A shaded-pole motor for a pump needs its main iron frame. Coordinates are x, y from the rotor axis, y up.

- Rotor: 30 mm across, 40 mm long, running with 0.25 to 0.5 mm of air gap.
- Coil core: a separate block 44.04 × 15.48 mm in section, 40 mm long, centred at (0, 40), pressed in endwise. Its bobbin is 35.6 mm wide and reaches down to y = 23.75.
- Two closed shading rings of 3.2 mm copper wire. One has its legs at (10.5, 14.4) and (10.5, 21.4); the other is diametrically opposite.
- M4 screws at (±26, ±11), (±26, 0) and, for earth, (28, 21). Locating pegs of 3 mm at (±26, 5.5).
- Cover: 34.5 mm radius below the axis, ±34.5 mm wide above, top at y = 57.

Peak flux is at most 0.96 mWb at 50 Hz. The motor must run up reliably under load. The air is dry; 20,000 a year.

Peak flux of 0.96 mWb through legs 15 mm wide and 40 mm deep gives 1.6 T. That is acceptable in M400-50A, stamped from 0.5 mm sheet and interlocked.

The earth screw's hole would break this at the brief's (28, 21), the foot of the right leg. Between the window's corner and the outer edge it would leave only 11.1 mm of iron, which would need 2.2 T; the steel saturates near 2 T, so the coil would draw more current and run hotter. The hole is therefore up the leg at (27, 44), beside the core's end, where the flux keeps its full 15 mm. This departs from the brief, so the designer of the earth connection is asked to move the screw, its washers and its nut 23 mm up and 1 mm inward to match. The lead's ring terminal should point down, as there is only 13 mm between the screw's axis and the top of the cover.

The frame is a U, open at the top. A wound bobbin slides in along the stack with its core, which is pressed into recesses in the legs; only its ends are tight, where the legs can spring. The legs stand 36 mm apart and leave 0.2 mm each side of the bobbin.

The bore is 30.7 mm, for a 0.35 mm gap. Above and below it, slots leave bridges just 1.2 mm thick. They hold the two poles in one piece, yet saturate early: at about 2 T the pair diverts 0.19 mWb from the rotor, a fifth of the peak flux.

Each shading ring passes through a round hole near the bore and an open slot at the pole's edge. At each pole's other tip the gap widens by 1.3 mm over 28°, which lifts the torque during run-up.

The part in FreeCAD (millimetres):

```python
"""Stator core."""

import FreeCAD as App
import Part
from FreeCAD import Vector
from math import cos, radians, sin

STACK_L = 40
STATOR_W = 66
POLE_H = 23
STATOR_TOP = 50.5
STATOR_LEG = 15
CORE_Y = 40
CORE_H = 15.5
CORE_L = 44
ROTOR_D = 30
AIR_GAP = 0.35
SHADE_R, SHADE_ANGLE, SHADE_SPAN, SHADE_WIRE = 17.8, 54, 7, 3.2
NOTCH_W, POLE_BRIDGE, STEP_DEPTH, STEP_FROM, STEP_ARC = 8, 1.2, 1.3, 102, 28
BOLT_X, BOLT_Y, BOLT_HOLE, PEG_D, EARTH_XY = 26, 11, 4.3, 3, (27, 44)  # the earth hole lies beside the core's end, where it doesn't choke the flux
SHADE_X, SHADE_Y = SHADE_R * cos(radians(SHADE_ANGLE)), SHADE_R * sin(radians(SHADE_ANGLE))
BOLTS = [(x, y) for x in (-BOLT_X, BOLT_X) for y in (-BOLT_Y, BOLT_Y)]
TIES = [(x, 0) for x in (-BOLT_X, BOLT_X)]
PEGS = [(x, BOLT_Y / 2) for x in (-BOLT_X, BOLT_X)]


def outline(*points):
    """A closed figure through (u, v) or (u, v, corner radius), extruded to the stack length."""
    corners = [Vector(p[0], p[1], 0) for p in points]
    body = Part.Face(Part.makePolygon(corners + corners[:1])).extrude(Vector(0, 0, STACK_L))
    for p in points:
        if len(p) == 3:
            middle = Vector(p[0], p[1], STACK_L / 2)
            body = body.makeFillet(p[2], [e for e in body.Edges if e.CenterOfMass.distanceToPoint(middle) < 0.001])
    return body


def mirrored(side):
    return side + [(-p[0], *p[1:]) for p in side[::-1]]


def hole(x, y, radius):
    return Part.makeCylinder(radius, STACK_L, Vector(x, y, 0))


def slot(x, y, centers, width):
    """A slot along Y, with the given distance between its end centres."""
    r, low, high = width / 2, y - centers / 2, y + centers / 2
    a, b = Vector(x - r, low, 0), Vector(x + r, low, 0)
    c, d = Vector(x + r, high, 0), Vector(x - r, high, 0)
    wire = Part.Wire([
        Part.Arc(a, Vector(x, low - r, 0), b).toShape(),
        Part.LineSegment(b, c).toShape(),
        Part.Arc(c, Vector(x, high + r, 0), d).toShape(),
        Part.LineSegment(d, a).toShape(),
    ])
    return Part.Face(wire).extrude(Vector(0, 0, STACK_L))


half, window, bore_r = STATOR_W / 2, STATOR_W / 2 - STATOR_LEG, ROTOR_D / 2 + AIR_GAP
side = [(half - 9, -POLE_H, 3), (half, 15 - POLE_H, 3), (half, STATOR_TOP, 10), (window, STATOR_TOP, 0.5), (window, POLE_H, 1)]
stator = outline(*mirrored(side))

origin, axis = Vector(0, 0, 0), Vector(0, 0, 1)
# the seam of the bore lies within a step, which removes it
cuts = [hole(0, 0, bore_r).rotated(origin, axis, STEP_FROM + STEP_ARC / 2)]
for turn in (0, 180):  # a wider gap at each leading tip lifts the dip in torque at a third of full speed
    step = Part.makeCylinder(bore_r + STEP_DEPTH, STACK_L, origin, axis, STEP_ARC)
    cuts.append(step.rotated(origin, axis, STEP_FROM + turn))
cuts.append(Part.makeBox(CORE_L, CORE_H, STACK_L, Vector(-CORE_L / 2, CORE_Y - CORE_H / 2, 0)))
for way in (1, -1):
    # a slot parts the two poles, all but a thin bridge
    cuts.append(slot(0, way * (bore_r + POLE_BRIDGE + NOTCH_W), NOTCH_W, NOTCH_W))
    cuts.append(hole(way * SHADE_X, way * SHADE_Y, SHADE_WIRE / 2 + 0.05))
    cuts.append(slot(way * SHADE_X, way * (SHADE_Y + SHADE_SPAN + 1), 2, SHADE_WIRE + 0.1))
for x, y in PEGS:
    cuts.append(hole(x, y, PEG_D / 2 + 0.03))
for x, y in [*BOLTS, *TIES, EARTH_XY]:
    cuts.append(hole(x, y, BOLT_HOLE / 2))
for tool in cuts:
    stator = stator.cut(tool)

result = stator
Part.show(result)
```
